- Frame under a robot vacuum that holds its brush roller in place; the owner removes it by hand to clear hair.
- Datum: robot's centre at floor level; x left, y rearward, z up. The robot drives toward −y.
- Belly: z 11. Suction opening: x −86 to 70, y −49 to −7; between x ±41.5 it runs back to y 1.
- Left of the opening the roller's gear case dips through the belly to z 6.8, from x 73 on.
- Roller: axis y −28, z 19; x −78 to 67; radius 18.9. Its end flanges, radius 12, reach out to x −80 and 69.
- Its idle bearing cap, 12 in diameter, x −92 to −81, must be held up and endwise. Its channel in the belly, 12.2 wide and open below, runs on to x −98.
- Four belly slots at x ±58, 8.6 wide, from 23.7 to 25.35 ahead of and behind the axis; their outer edges form catches at z 18.6. Toward the belly the slots narrow by 0.1 a side.
- Finger hollows in the belly: 24 × 22, centred at (±58, 14.8), 3 deep.
- A rubber wiper, 145 long with a 5 wide base, is glued behind the opening.
- It slides over rugs and sills; the robot's 33 N may rest on it.
- Yearly need: 100,000.

Upward loads from sills pass straight into the belly, so the guard can be a shallow ABS frame reaching down to z 7.6. Its front edge is ramped over 5.5 mm, at about 27°, to ride up on rugs instead of catching them. The opening is 34.4 mm wide and clear of bars.

Four clips hold it. Each thins from 1.1 mm at its root to 0.7 mm at its 0.65 mm barb, and must bend up to 0.6 mm over about 9.4 mm, a strain of 0.8 %, which suits repeated use in ABS. Sloping barbs let go when pulled. The clips thin on the inside because the slots are only 1.45 mm wide at the belly: a clip 1 mm thick all the way up would measure 1.53 mm with its barb and could pass neither in nor out, while these measure 1.23 mm. Bent by 0.6 mm, such a clip reaches in to 23.9 mm from the axis with its tip, 0.1 mm clear of the slot's inner edge at the belly. Two tabs behind the rear clips reach over the finger hollows, so the pull acts close to them.

At the right two saddle ribs stand under the bearing cap, and a tongue carries a stop at its end. A window below each barb lets the mould form it without a slide, and the clips lean 3° for that.

CAD program (build123d, mm):

```python
"""Roller guard."""

from math import radians, tan
from build123d import *

DRAFT = 0.75
SHUT_OFF = 3  # lean of the edges along which the halves of a mould slide shut
THIN = 2.0  # the frame's plate and tabs
BELLY_Z = 11
ROLLER_Y = -28
ROLLER_Z = 19
ROLLER_X = (-78, 67)
CHAMBER_X = (-86.2, 70.2)
CAP_X, CAP_D, SEAT_X = (-92, -81), 12, -98
DRIVE_X = 73  # the gear case's back
CLIPS, CLIP, CLIP_Z, BARB = [(x, side) for x in (-58, 58) for side in (1, -1)], (8, 24.2, 25.2), 18.6, 0.65
GUARD_Z, GUARD_HALF, GUARD_RAMP = 7.6, 29.8, 5.5
TABS = [x for x, side in CLIPS if side > 0]
TAB = (18, 8)
CUT = Mode.SUBTRACT


def lean(height, draft=DRAFT):
    return abs(height) * tan(radians(draft))


def rect(x0, x1, y0, y1, grow=0):
    return [(x0 - grow, y0 - grow), (x1 + grow, y0 - grow), (x1 + grow, y1 + grow), (x0 - grow, y1 + grow)]


def outline(corners, radius=0):
    """A polygon with round corners; a corner's third number is its own radius."""
    with BuildSketch() as sketch:
        Polygon(*[corner[:2] for corner in corners], align=None)
        for x, y, *own in corners:
            if size := own[0] if own else radius:
                fillet(sketch.vertices().sort_by_distance((x, y, 0))[0], size)
    return sketch.face()


def slab(shape, z0, z1, radius=0, draft=DRAFT, mode=Mode.ADD, on=Plane.XY, edge=0):
    """Extrudes an outline from z0 to z1; it narrows toward z1 by the draft, and its edge there may be rounded."""
    face = shape if isinstance(shape, Face) else outline(shape, radius)
    solid = extrude(face, abs(z1 - z0), dir=(0, 0, 1), taper=draft, mode=Mode.PRIVATE)
    if edge:
        solid = solid.fillet(edge, solid.faces().sort_by(Axis.Z)[-1].edges())
    add(on.location * Pos(0, 0, z0) * (solid if z1 > z0 else solid.mirror(Plane.XY)), mode=mode)


def fin(profile, x, thick, root, tip, draft=0.6, mode=Mode.ADD):
    """An upright plate along y with this profile of (y, z); it thins from its root's height to its tip's."""
    with BuildPart() as plate:
        slab(profile, x - thick, x + thick, draft=0, on=Plane.YZ)
        slab(rect(x - thick / 2, x + thick / 2, -200, 200), root, tip, draft=draft, mode=Mode.INTERSECT)
    add(plate.part, mode=mode)


def clip_patch(x, side, near, far, grow=0):
    """A rectangle at one of the roller guard's clips, from near to far of the roller's axis."""
    return rect(x - CLIP[0] / 2 - grow, x + CLIP[0] / 2 + grow, *sorted((ROLLER_Y + side * near, ROLLER_Y + side * far)))


def under_barbs(top, mode=CUT):
    """The windows that let the mould out from under the barbs of the guard's clips."""
    for x, side in CLIPS:
        window = [(CLIP[2], GUARD_Z), (CLIP[2] + 1.3, GUARD_Z), (CLIP[2] + 1.3 - lean(top - GUARD_Z, SHUT_OFF), top), (CLIP[2], top)]
        fin([(ROLLER_Y + side * y, z) for y, z in window], x, CLIP[0], GUARD_Z, top, SHUT_OFF, mode)


def over_tabs(mode=CUT):
    """The guard's rim is open over its two pull tabs."""
    for x in TABS:
        slab(rect(x - TAB[0] / 2, x + TAB[0] / 2, ROLLER_Y + GUARD_HALF - 2, ROLLER_Y + GUARD_HALF + TAB[1]), GUARD_Z + THIN, BELLY_Z, draft=0, mode=mode)


x0, x1, top = CHAMBER_X[0] - 2.8, DRIVE_X - 0.8, GUARD_Z + THIN
y0, y1, tongue = ROLLER_Y - GUARD_HALF, ROLLER_Y + GUARD_HALF, CAP_D / 2 + THIN
with BuildPart() as guard:
    slab([(x1, y0), (x1, y1), (x0, y1), (x0, ROLLER_Y + tongue), (SEAT_X - THIN, ROLLER_Y + tongue), (SEAT_X - THIN, ROLLER_Y - tongue), (x0, ROLLER_Y - tongue), (x0, y0)], BELLY_Z, GUARD_Z, 2, draft=3)
    slab([(y0 - 0.1, BELLY_Z - 0.55), (y0 + GUARD_RAMP, GUARD_Z), (y0 - 0.1, GUARD_Z)], x0, x1, draft=0, mode=CUT, on=Plane.YZ)  # rides up on sills and rug edges
    slab(rect(x0, x1, y0 + 2.7, y1, -1.6), BELLY_Z, top, 0.5, draft=2, mode=CUT)
    for x, side in CLIPS:
        slab(clip_patch(x, side, CLIP[1], CLIP[2] + 1.5, 0.5), BELLY_Z, top, draft=0, mode=CUT)
    for x in TABS:
        slab([(y1 - 1, GUARD_Z), (y1 + TAB[1] - 2, GUARD_Z), (y1 + TAB[1], GUARD_Z + 1), (y1 + TAB[1], top), (y1 - 1, top)], x - TAB[0] / 2, x + TAB[0] / 2, draft=0, on=Plane.YZ)
    over_tabs()
    slab(rect(ROLLER_X[0] - 2.8, ROLLER_X[1] + 2.8, ROLLER_Y - 17.2, ROLLER_Y + 17.2), GUARD_Z, top, 1, draft=0, mode=CUT)
    # Saddle and end stop of the roller's cap
    slab(rect(CAP_X[0] + 2, CAP_X[0] + 4, ROLLER_Y - 5, ROLLER_Y + 5), top, ROLLER_Z - CAP_D / 2)
    slab(rect(CAP_X[1] - 3, CAP_X[1] - 1, ROLLER_Y - 5, ROLLER_Y + 5), top - 1, ROLLER_Z - CAP_D / 2)
    slab(rect(CAP_X[0] - 2.1, CAP_X[0] - 0.05, ROLLER_Y - 4.5, ROLLER_Y + 4.5), top, ROLLER_Z + 1)
    # Four clips, each over a window that lets the mould out. They thin on the inside, for room to bend in their slots; their ramps let go at a pull of about 9 N each
    for x, side in CLIPS:
        hook = [(CLIP[1] - 0.1, top), (CLIP[2], top), (CLIP[2] + 0.1, CLIP_Z - 0.03), (CLIP[2] + BARB, CLIP_Z + 0.35), (CLIP[2] + BARB, CLIP_Z + 0.8), (CLIP[2] - 0.15, CLIP_Z + 2.6), (CLIP[1] + 0.55, CLIP_Z + 2.6)]
        fin([(ROLLER_Y + side * y, z) for y, z in hook], x, CLIP[0], GUARD_Z, CLIP_Z + 3, SHUT_OFF)
    under_barbs(top)

result = guard.part
```
